Please design the block that grips splice sleeves in a fibre tray. Each tray has two, the second turned half round, so 40,000 a year.

One block takes six single sleeves, 2.4 to 3 mm across and 60 mm long, or three ribbon sleeves, 4 to 5 mm across and 40 mm long. They go in and out by finger.

Datum: centre of the block's underside, x along the tray, y across. Seen from above, the sleeves lie 25° off the y axis, leaning toward −x as y grows. The cover is 8.15 mm above the underside. A boss 10.5 mm across stands at (19, 10.5) in one place and at (28, −10.5) in the other. Leave 8 mm of a ribbon sleeve free at each end for the fingers.

It is stuck down over its whole underside. Bare fibre passes close by. Damp, −20 to 70 °C.

No plain slot grips both 2.4 and 5 mm, so each slot has two seats. The lower is a dovetail, 2.5 mm at the foot and 2 mm at the neck, for single sleeves. The upper is a 3.7 mm round pocket with a 2.8 mm mouth for ribbon sleeves. Slots are 4.8 mm apart, and ribbon sleeves take every second one, so the ribs can spread. The largest clears the cover by about 0.3 mm, to be tested.

The material is white EPDM of 55 Shore A. The five inner ribs are hollow beside the dovetail, with walls of about 0.65 mm, so the flanks give even when the next slot is full. Mouths are chamfered and rib corners rounded, for the sleeve and for passing fibre.

The section never changes, so I extrude it and cut it at 25°. That gives the slant without a mould. A width of 19 mm makes each slot 21 mm long and leaves 9.5 mm of a ribbon sleeve free at each end.

The part in FreeCAD (millimetres):

```python
"""Splice holder. A length of the profile, cut aslant, so that the slots follow the fibre's crossing."""

import math

import FreeCAD as App
import Part
from FreeCAD import Vector

HOLDER_W, HOLDER_H, HOLDER_SLANT = 19, 7.25, 25
SLOTS, SLOT_PITCH = 6, 4.8
SIDE_GROOVED, SIDE_PLAIN = 1.6, 1  # beyond the middle of the outer ribs
SLOT_FLOOR, FOOT_W, FOOT_R, NECK_W, NECK_Z = 0.7, 2.5, 0.8, 2, 2.7  # the flanks grip sleeves of 2.4 to 3
POCKET_D, POCKET_Z, MOUTH_W = 3.7, 4.6, 2.8  # for ribbon sleeves of 4 to 5, in every second slot
HOLLOW_W, HOLLOW_H, HOLLOW_Z = 1.2, 2.2, 2.1  # in the inner ribs, from the foot to above the neck, so that the flanks give to a sleeve
LEAD_IN, RIB_R = 0.5, 0.3
HOLDER_L = SLOTS * SLOT_PITCH + SIDE_GROOVED + SIDE_PLAIN  # across the slots


def point(x, z):
    """A point of the profile, on its front end."""
    return Vector(x, -HOLDER_W, z)


def prism(edges):
    """The outline, extruded over the whole length of the profile."""
    return Part.Face(Part.Wire(edges)).extrude(Vector(0, 2 * HOLDER_W, 0))


def long_edges(shape, above, below=math.inf):
    """The straight edges along Y between two heights."""
    return [
        e
        for e in shape.Edges
        if isinstance(e.Curve, Part.Line)
        and abs(e.Curve.Direction.y) > 0.9999
        and above < e.CenterOfMass.z < below
    ]


def holder_section():
    """Six slots, and the start of a seventh on one side."""
    pocket_low = POCKET_Z - math.sqrt(POCKET_D**2 - NECK_W**2) / 2
    pocket_high = POCKET_Z + math.sqrt(POCKET_D**2 - MOUTH_W**2) / 2
    right = Part.makePolygon([
        point(-FOOT_W / 2, SLOT_FLOOR),
        point(FOOT_W / 2, SLOT_FLOOR),
        point(NECK_W / 2, NECK_Z),
        point(NECK_W / 2, pocket_low),
    ])
    right_pocket = Part.Arc(
        point(NECK_W / 2, pocket_low), point(POCKET_D / 2, POCKET_Z), point(MOUTH_W / 2, pocket_high)
    )
    mouth = Part.makePolygon([
        point(MOUTH_W / 2, pocket_high),
        point(MOUTH_W / 2, HOLDER_H),
        point(-MOUTH_W / 2, HOLDER_H),
        point(-MOUTH_W / 2, pocket_high),
    ])
    left_pocket = Part.Arc(
        point(-MOUTH_W / 2, pocket_high), point(-POCKET_D / 2, POCKET_Z), point(-NECK_W / 2, pocket_low)
    )
    left = Part.makePolygon([
        point(-NECK_W / 2, pocket_low),
        point(-NECK_W / 2, NECK_Z),
        point(-FOOT_W / 2, SLOT_FLOOR),
    ])
    slot = prism(right.Edges + [right_pocket.toShape()] + mouth.Edges + [left_pocket.toShape()] + left.Edges)
    slot = slot.makeFillet(FOOT_R, long_edges(slot, SLOT_FLOOR - 0.01, SLOT_FLOOR + 0.01))

    ribs = [SIDE_GROOVED - HOLDER_L / 2 + i * SLOT_PITCH for i in range(SLOTS + 1)]
    section = Part.makeBox(HOLDER_L, 2 * HOLDER_W, HOLDER_H, Vector(-HOLDER_L / 2, -HOLDER_W, 0))
    for x in ribs:
        section = section.cut(slot.translated(Vector(x - SLOT_PITCH / 2, 0, 0)))
    section = section.makeChamfer(LEAD_IN, long_edges(section, HOLDER_H - 0.01))
    section = section.makeFillet(RIB_R, long_edges(section, SLOT_FLOOR + 2 * FOOT_R))

    r = HOLLOW_W / 2
    low = HOLLOW_Z - HOLLOW_H / 2 + r
    high = HOLLOW_Z + HOLLOW_H / 2 - r
    hollow = prism([
        Part.LineSegment(point(r, low), point(r, high)).toShape(),
        Part.Arc(point(r, high), point(0, high + r), point(-r, high)).toShape(),
        Part.LineSegment(point(-r, high), point(-r, low)).toShape(),
        Part.Arc(point(-r, low), point(0, low - r), point(r, low)).toShape(),
    ])
    for x in ribs[1:-1]:
        section = section.cut(hollow.translated(Vector(x, 0, 0)))
    return section


holder = holder_section().rotated(Vector(0, 0, 0), Vector(0, 0, 1), HOLDER_SLANT)
holder = holder.common(
    Part.makeBox(2 * HOLDER_L, HOLDER_W, 2 * HOLDER_H, Vector(-HOLDER_L, -HOLDER_W / 2, -HOLDER_H))
)

result = holder
Part.show(result)
```
